Between a robot's shoulder and elbow we need a light, stiff beam with wires running through it. Each end takes a flange with a Ø102.8 spigot, 30 mm long, and a shoulder behind it; the shoulders are 413.3 mm apart. Each spigot has one hole for a Ø4 pin, 15 mm from its shoulder, on the side that faces along the joints' axes. The two joint axes must end up parallel. The arm carries 10 kg at a point 1,185 mm beyond the shoulder-end flange's shoulder, and this part should add no more than 0.5 mm of sag there. When the brake slips it sees 619 N m of bending about the joint axis. Keep the outside within Ø115, for the hose straps. We build 3,000 arms a year.

Stiffness sets the section, since the stress is low. Extruded 6063 tube, Ø108 with a 3 mm wall, sags 0.42 mm at the load (98.1 N × 4.02 × 10⁸ mm³ ÷ 9.42 × 10¹⁰ N mm²). An Ø85 tube of the same wall would sag twice that.

It is sawn to 413.3 mm. An extruded bore isn't true enough for a glue joint, so each end is sized to Ø103 over 31 mm, which leaves 0.1 mm of glue all round the spigot. The wall there is 2.5 mm, and 619 N m gives 619,000 ÷ 21,400 = 29 MPa.

Both Ø4 pin holes are drilled in one jig, which sets the joint axes parallel. They lie on the neutral axis of the bending, where they weaken the tube least. The tube is anodised.

The model, in build123d:

```python
"""Upper arm tube."""

import math
from dataclasses import dataclass
from build123d import *

UPPER_ARM = 612
GEAR_RATIO = 101
GEAR_EFFICIENCY = 0.8
PITCH = {2: 0.4, 3: 0.5, 4: 0.7, 5: 0.8, 6: 1, 8: 1.25}
KEYHOLE = {4: 8.6, 5: 10}  # passes the hexagon head and its washer
SEAM_WASHER = {4: (8, 0.5), 5: (9, 1)}
CAST_WALL = 3


@dataclass(frozen=True)
class Seam:
    """A twist-lock seam: a keyholed disc in a lipped seat. Its z = 0 is the lip's face, and x points to the alignment screw."""
    radius: float
    seat: float
    circle: float  # of the screws
    neck: float  # leaves room for the spanner
    angles: tuple
    screw: int = 4
    screw_length: int = 14
    disc: float = 7
    sink: float = 0  # of the spanner's lanes in an output flange; a spanner 4 or 5 thick then has 1 to spare

    @property
    def ledge(self):
        return DISC_PROUD - self.disc

    @property
    def thread(self):
        return self.screw_length - SEAM_WASHER[self.screw][1] - self.disc + self.sink + 1.5 * PITCH[self.screw] + 0.1

    @property
    def twist(self):
        return math.ceil(math.degrees((KEYHOLE[self.screw] + self.screw + 2) / 2 / self.circle))


DISC_PROUD = 1
TEN_SCREWS = tuple(a for a in range(0, 360, 30) if a % 180)
LARGE_SEAM = Seam(75, 72, 64.5, 58, TEN_SCREWS, screw=5, screw_length=16, disc=8, sink=1)
MEDIUM_SEAM = Seam(58, 55.5, 50, 45, TEN_SCREWS, sink=1)


@dataclass(frozen=True)
class Shell:
    """A T-shaped casting with its lid. The origin is where barrel and port cross; z points to the lid, x out of the port."""
    name: str
    radius: float
    nose: float  # the barrel's end, below the origin
    port: float
    blend: float
    rim: float  # the slanted rim's height on the axis
    rim_slant: float
    top: float
    top_slant: float
    lid_edge: float
    posts: int
    post_circle: float
    seam: Seam

    @property
    def post_angles(self):
        return [(k + 0.5) * 360 / self.posts for k in range(self.posts)]


@dataclass(frozen=True)
class DiscSpring:
    """Presses a brake's slip clutch, on the flat part of its curve, so that wear hardly changes the force."""
    thickness: float
    free: float
    fitted: float
    newtons: int


@dataclass(frozen=True)
class Bridge:
    """Where a motor's six transistors stand on the board, and the block that cools them."""
    name: str
    at: tuple
    block: tuple
    screws: float


LARGE_BRIDGE = Bridge("Large", (9, -30), (25, 15, 10), 15)


@dataclass(frozen=True)
class Module(Shell):
    """A driven joint. Round sizes are radii."""
    gap: float  # from the nose to the next link
    gear_size: int
    gear: float
    gear_length: float
    gear_circle: float
    mesh: float
    spline: float  # length of the circular spline
    brim: float  # with the grease shield behind it
    wave: float  # width of the wave generator
    hub: float  # the circular spline's ground outside
    land: float  # the output seal runs on it
    hub_circle: float
    seal: float
    dish: float
    screw: int
    gear_screws: int
    gear_screw_length: int
    hub_screw_length: int
    bulkhead: float
    stator: float
    rotor: float
    stack: float
    end_turn: float
    deck: float  # outer face of the motor's rear wall
    bearing: str
    journal: float
    bearing_seat: float
    clutch: DiscSpring
    board: float
    bridge: Bridge
    motor_plug: tuple
    standoffs: tuple
    rated: float  # without end: what the motor gives through the gear, under the gear's limit for its average torque
    peak: float
    speed: float
    torque_constant: float  # N m per A rms; at full speed the motor makes 38 V between lines

    @property
    def output(self):
        return -self.nose - self.gap

    @property
    def gear_face(self):
        return -self.nose + self.seal + 1

    @property
    def shoulder(self):
        return self.gear_face + self.gear_length

    @property
    def stack_end(self):
        return self.deck - CAST_WALL - 2 - self.end_turn

    @property
    def front_bearing(self):
        return self.gear_face - BEARING_WIDTH

    @property
    def rear_bearing(self):
        return self.deck + 1 - BEARING_WIDTH

    @property
    def shaft(self):
        return self.journal + 1.5

    @property
    def collar(self):
        return self.shaft + 1.5

    @property
    def tail(self):
        return self.journal - 0.5

    @property
    def clutch_top(self):
        return STAR_TOP + LINING + CLUTCH_PLATE + self.clutch.fitted

    @property
    def amps(self):
        return round(self.rated / GEAR_RATIO / GEAR_EFFICIENCY / self.torque_constant, 1)

    @property
    def axle_foot(self):
        return self.output + self.seam.ledge + self.dish + 1

    @property
    def plug_row(self):
        return self.board - 13


LARGE = Module("Large", radius=75.5, nose=82.3, port=86.7, blend=12, rim=61.5, rim_slant=12, top=86, top_slant=7, lid_edge=9,
               posts=5, post_circle=66, seam=LARGE_SEAM, gap=7,
               gear_size=32, gear=71, gear_length=42, gear_circle=64, mesh=40, spline=15, brim=4, wave=13, hub=55, land=57.5, hub_circle=48.5, seal=8, dish=3,
               screw=5, gear_screws=10, gear_screw_length=20, hub_screw_length=40, bulkhead=4, stator=50, rotor=33, stack=40, end_turn=8, deck=37,
               bearing="6805", journal=12.5, bearing_seat=18.5, clutch=DiscSpring(0.65, 1.65, 0.95, 380), board=70, bridge=LARGE_BRIDGE, motor_plug=(54, -21),
               standoffs=(18, 12, 6, 12, 18), rated=260, peak=330, speed=120, torque_constant=0.22)
MEDIUM = Module("Medium", radius=58.5, nose=60.5, port=68, blend=9, rim=40, rim_slant=19, top=70, top_slant=7, lid_edge=8,
                posts=4, post_circle=49.5, seam=MEDIUM_SEAM, gap=5.5,
                gear_size=25, gear=55, gear_length=32, gear_circle=49.5, mesh=31.5, spline=11, brim=3.5, wave=10, hub=42.5, land=44, hub_circle=37.5, seal=7, dish=2,
                screw=4, gear_screws=12, gear_screw_length=16, hub_screw_length=35, bulkhead=4, stator=38, rotor=24.5, stack=25, end_turn=6, deck=24,
                bearing="6804", journal=10, bearing_seat=16, clutch=DiscSpring(0.5, 1.35, 0.8, 210), board=54, bridge=LARGE_BRIDGE, motor_plug=(39, -22),
                standoffs=(12, 6, 6, 12), rated=120, peak=150, speed=180, torque_constant=0.145)
BEARING_WIDTH = 7
STAR_LEVEL = 4
STAR_THICKNESS = 1.8
STAR_TOP = STAR_LEVEL + STAR_THICKNESS
LINING = 0.8
CLUTCH_PLATE = 1.5


@dataclass(frozen=True)
class TubeEnd:
    """A flange bonded into a tube: the width of the black ring, where the tube begins, and the angle of the pin that clocks it."""
    seam: Seam
    tube: float
    ring: float
    length: float
    pin_angle: float


UPPER_TUBE = 54
TUBE_WALL = 3
TUBE_SEAT_WALL = 2.5
TUBE_SPIGOT = 30
TUBE_PIN = (4, 8)
TUBE_SEAT = TUBE_SPIGOT + 1
SHOULDER_END = TubeEnd(LARGE_SEAM, UPPER_TUBE, 9, 28, 180)
ELBOW_END = TubeEnd(MEDIUM_SEAM, UPPER_TUBE, 6.5, 16, 180)  # the ring is as wide as the spanner needs
UPPER_TUBE_LENGTH = UPPER_ARM - LARGE.port - MEDIUM.port - SHOULDER_END.length - ELBOW_END.length


def outline(points, plane=Plane.XZ):
    """A closed outline through (x, y) or (x, y, corner radius)."""
    with BuildSketch(plane) as sketch:
        with BuildLine():
            Polyline(*[p[:2] for p in points], close=True)
        make_face()
        for x, y, radius in (p for p in points if len(p) == 3):
            fillet(sketch.vertices().sort_by_distance((x, y, 0))[0], radius)
    return sketch.sketch


def radial(radius, z, angle=0):
    """A place on a cylinder, with its z pointing outward."""
    return Rot(0, 0, angle) * Pos(radius, 0, z) * Rot(0, 90, 0)


def tube_pin_places(end, length):
    """Both holes are drilled in one jig, which sets the axes at the link's ends parallel."""
    return [radial(end.tube, z, end.pin_angle) for z in (TUBE_SPIGOT / 2, length - TUBE_SPIGOT / 2)]


end = SHOULDER_END
length = UPPER_TUBE_LENGTH

bore, seat = end.tube - TUBE_WALL, end.tube - TUBE_SEAT_WALL
with BuildPart() as part:
    revolve(outline([(seat, 0), (end.tube, 0), (end.tube, length), (seat, length), (seat, length - TUBE_SEAT), (bore, length - TUBE_SEAT), (bore, TUBE_SEAT), (seat, TUBE_SEAT)]), Axis.Z)
    with Locations(*tube_pin_places(end, length)):
        Hole(TUBE_PIN[0] / 2, TUBE_PIN[1])

result = part.part
```
